A pipette controller's nose cone screws onto this part, which also leads the air from the nose to a hose. Heights are from the underside of the barrel's belly, on the nose axis, up positive.

The belly is 2 mm thick and splits along the housing's seam. It has a 16.8 mm hole with a 25.4 × 3.4 mm slot across it, along y. Ribs inside the housing hold the part down from z = 3.7.

From below comes the cone: internal thread 31.5 × 2.5 mm, three turns, its upper edge stopping at z = -1.4. Users tighten it with up to 400 N mm and may lean on it with 70 N upward. Pulling a pipette out takes about 15 N downward.

A soft 13 mm gasket is pushed up on the axis, to z = 2.2, and must seal. A hose of 2.5 mm bore leaves rearward, along x, at z = 6.4. Air passage: 1.4 mm. Yearly number: 20,000.

The housing closes around this part, so it can be one piece with a neck: a 16.6 mm neck in the belly's hole, a flange below and a 20.6 mm collar above. A push from the cone goes through the 33 mm flange into the belly. The cone's edge meets it on 76 mm², so 70 N makes 0.9 MPa. A pull is taken by the collar.

A 25 × 3.2 mm tongue in the slot stops it from turning. Its ends act about 21 mm apart, so 400 N mm loads each with 19 N.

It is moulded in PP. The two halves form the thread and the neck, one slide cores the gasket's socket and another the hose nipple. The socket narrows from 12.8 to 12.5 mm, so it grips the 13 mm gasket all the way up. Between socket and thread the part is cored out, which leaves a thread ring 2.6 mm thick instead of a lump that would sink.

The tongue's top lies at z = 2.4, so that it runs into the collar above it. If it ended level with the belly's inside, at z = 2, it would stop 0.2 to 0.3 mm short of the collar. Each mould half would then need a steel blade that thin and 2 mm deep in the gap, and it would soon break. The belly's slot is open above, so the higher tongue fits.

The nipple is 3 mm across and barbed.

The part in FreeCAD (millimetres):

```python
"""Nose mount. The cone's thread and the air elbow. z = 0 lies against the barrel's belly."""

import math

import FreeCAD as App
import Part
from FreeCAD import Vector

DRAFT = 0.6
WALL = 2
BELLY_Z = 139
CONE_TOP = 137.6
THREAD_D, THREAD_PITCH, THREAD_TURNS = 31.5, 2.5, 3
THREAD_L = THREAD_PITCH * THREAD_TURNS
FLANGE_D, FLANGE_T = 33, BELLY_Z - CONE_TOP  # the cone seats on it
NECK_D, TONGUE_W, TONGUE_L = 16.6, 3.2, 25  # the mount's neck, and the tongue that keeps it from turning
ELBOW_Z, MOUNT_TOP = 145.4, 142.7
GASKET_D = 13
GASKET_TOP = 141.2
NIPPLE_D = 3
NIPPLE_L = 5.5
AIRWAY = 1.4


def turned(*points):
    """A solid about z from corners (r, z)."""
    corners = [Vector(x, 0, z) for x, z in points]
    profile = Part.Face(Part.makePolygon(corners + corners[:1]))
    return profile.revolve(Vector(0, 0, 0), Vector(0, 0, 1), 360)


def nipple(root):
    """A barbed hose nipple along z, on a stalk that starts at the origin."""
    r, tip = NIPPLE_D / 2, root + NIPPLE_L
    return turned((0, 0), (r, 0), (r, tip - 2.2), (r + 0.12, tip - 2.2), (r - 0.15, tip), (0, tip))


def tongue_section(y):
    """The tongue's outline at y, drafted from the middle to both ends."""
    inset = abs(y) * math.tan(math.radians(DRAFT))
    x = TONGUE_W / 2 - inset
    low, high = -0.5 + inset, WALL + 0.5 - inset  # runs into the flange and the collar, so that no thin gap is left to mould
    return Part.makePolygon([Vector(-x, y, low), Vector(x, y, low), Vector(x, y, high), Vector(-x, y, high), Vector(-x, y, low)])


end, roof, elbow, r = CONE_TOP - THREAD_L - BELLY_Z, GASKET_TOP - BELLY_Z, ELBOW_Z - BELLY_Z, GASKET_D / 2
body = turned((THREAD_D / 2 - 2.6, end), (THREAD_D / 2, end), (THREAD_D / 2, -FLANGE_T), (FLANGE_D / 2, -FLANGE_T), (FLANGE_D / 2, -0.3), (NECK_D / 2, 0),
              (NECK_D / 2, WALL + 0.2), (10.3, WALL + 0.3), (10.3, MOUNT_TOP - BELLY_Z), (2.2, MOUNT_TOP - BELLY_Z + 0.3), (2.2, elbow + 2.2), (0, elbow + 2.2),
              (0, elbow + 0.8), (AIRWAY / 2 + 0.1, elbow + 0.8), (AIRWAY / 2 + 0.2, roof),
              (r - 0.25, roof), (r - 0.1, end + 1), (r + 1.6, end + 1), (r + 1.75, -WALL), (THREAD_D / 2 - 2.75, -WALL))
top_rim = [e for e in body.Edges if isinstance(e.Curve, Part.Circle) and e.CenterOfMass.z > elbow + 2.1]
body = body.makeFillet(1, top_rim)

mount = Part.makeLoft([tongue_section(y) for y in (-TONGUE_L / 2, 0, TONGUE_L / 2)], True, True)
mount = mount.cut(Part.makeCylinder(NECK_D / 2 - 0.5, 3 * WALL, Vector(0, 0, -1.5 * WALL)))
mount = mount.fuse(body)
along_x = App.Placement(Vector(1.2, 0, elbow), App.Rotation(Vector(0, 1, 0), 90))
mount = mount.fuse(nipple(1).transformed(along_x.toMatrix()))
mount = mount.cut(Part.makeCylinder(AIRWAY / 2, 10, Vector(0, 0, elbow), Vector(1, 0, 0)))

result = mount.removeSplitter()
Part.show(result)
```
